Three planets drive the next stage's sun through this piece. It turns at up to 540 rpm in grease, inside a small two-stage gearbox. Measure forward from the face that meets the planets' spacers.
- Planets run behind it on three 4 mm studs, 12 mm from the axis and 120° apart. Each stud is gripped here only. Its front end is spread to 4.8 mm and must end flush.
- The next sun, coaxial, has 20 teeth, module 0.4, 20°, with the rear tips ground to 8.23 mm. It must be fixed in this piece and driven by its teeth.
- No bearing: the piece has to find its own centre between the gears.
- Room: another rotating plate at 2.8 ahead, ring teeth at 39.2 mm diameter.
- Peak 3 N m, or 83 N a stud.
- 2,000 a year.

The piece is flat, so it starts as a laser-cut blank of 2.5 mm 42CrMo4, which leaves 0.3 to the plate ahead. The stud holes are reamed in one set-up, since their spacing sets the planets' mesh.

Three arms on a 15 mm hub leave it light, so it can float and centre itself on the planets. Each arm is 8 wide, with 2.0 mm beside the stud's hole. At peak an arm bends at the hub by 83 × 4.5 / 26.7 = 14 MPa, so stiffness and grip set its size, not strength. Fillets of 3.5 join the arms.

The holes are 3.98, a light press on the studs. A countersink to 4.8 on the front takes the spread end flush, and about 1.9 mm of straight hole remains.

The centre is broached to match the sun's own teeth, 8.2 across. The ground tips press in by 0.03, and twenty teeth share the 3 N m.

CAD program (CadQuery, mm):

```python
"""First carrier."""

import math
import cadquery as cq

EDGE = 0.2
MODULE, PRESSURE_ANGLE, SUN_TEETH, PLANET_TEETH, PLANETS = 0.4, 20, 20, 40, 3
SECOND_SUN_THINNING = 0.006
PIN_D = 4
CARRIER_T = 2.5
CARRIER_HUB_D = 15
CARRIER_ARM_W = 8
CARRIER_FILLET = 3.5
SPLINE_D = 8.2
SPLINE_BORE = 7.2
RIVET_D = 4.8
DOWEL_HOLE_D = 3.98  # an undersize reamer gives the studs their press fit
PIN_PCD = MODULE * (SUN_TEETH + PLANET_TEETH)


def polar(r, angle):
    return r * math.cos(math.radians(angle)), r * math.sin(math.radians(angle))


def spaced(count, start=0):
    return [start + 360 * k / count for k in range(count)]


def circle_of(pcd, angles):
    return [polar(pcd / 2, a) for a in angles]


PIN_XY = circle_of(PIN_PCD, spaced(PLANETS))


def flank(teeth, root, tip, thinning, steps=2):
    """Points (radius, degrees from the tooth's middle) up one involute flank."""
    pitch, alpha = MODULE * teeth / 2, math.radians(PRESSURE_ANGLE)
    base = pitch * math.cos(alpha)
    at_base = (math.pi * MODULE / 2 - thinning) / (2 * pitch) + math.tan(alpha) - alpha
    low, high = (math.sqrt((max(r, base) / base) ** 2 - 1) for r in (root, tip))
    rolls = [low + (high - low) * k / steps for k in range(steps + 1)]
    points = [(base * math.hypot(1, t), math.degrees(at_base - t + math.atan(t))) for t in rolls]
    return [(root, math.degrees(at_base))] * (root < base) + points


def toothed(teeth, root, tip, thinning, turn=0):
    """The outline of an involute wheel with a tooth at the angle turn."""
    side = flank(teeth, root, tip, thinning)
    wheel = cq.Workplane("XY").moveTo(*polar(root, turn - side[0][1]))
    for a in spaced(teeth, turn):
        up = [polar(r, a - b) for r, b in side]
        down = [polar(r, a + b) for r, b in reversed(side)]
        if len(side) > 3:
            wheel = wheel.lineTo(*up[1])
        wheel = (
            wheel.threePointArc(*up[-2:])
            .threePointArc(polar(tip, a), down[0])
            .threePointArc(*down[1:3])
        )
        if len(side) > 3:
            wheel = wheel.lineTo(*down[3])
        wheel = wheel.threePointArc(
            polar(root, a + 180 / teeth), polar(root, a + 360 / teeth - side[0][1])
        )
    return wheel.close()


SPLINE_SPACES = (SUN_TEETH, SPLINE_BORE / 2 - 0.05, SPLINE_D / 2, SECOND_SUN_THINNING, 0)


def carrier_blank():
    blank = cq.Workplane("XY").circle(CARRIER_HUB_D / 2).extrude(CARRIER_T)
    arm = (
        cq.Workplane("XY")
        .center(PIN_PCD / 4, 0)
        .slot2D(PIN_PCD / 2 + CARRIER_ARM_W, CARRIER_ARM_W)
        .extrude(CARRIER_T)
    )
    for angle in spaced(PLANETS):
        blank = blank.union(arm.rotate((0, 0, 0), (0, 0, 1), angle))
    return (
        blank.edges("|Z")
        .filter(lambda e: math.hypot(e.Center().x, e.Center().y) < CARRIER_HUB_D / 2 + EDGE)
        .fillet(CARRIER_FILLET)
    )


# floats between the stages
carrier = (
    carrier_blank()
    .faces("<Z")
    .workplane(origin=(0, 0, 0))
    .pushPoints(PIN_XY)
    .cskHole(DOWEL_HOLE_D, PIN_D + 2 * EDGE, 90, CARRIER_T)
    .faces(">Z")
    .workplane(origin=(0, 0, CARRIER_T))
    .pushPoints(PIN_XY)
    .cskHole(DOWEL_HOLE_D, RIVET_D, 90, CARRIER_T)
    .pushPoints([(0, 0)])
    .cskHole(SPLINE_BORE, SPLINE_D + EDGE, 90, CARRIER_T)
    .cut(toothed(*SPLINE_SPACES).extrude(CARRIER_T))
)

result = carrier
```
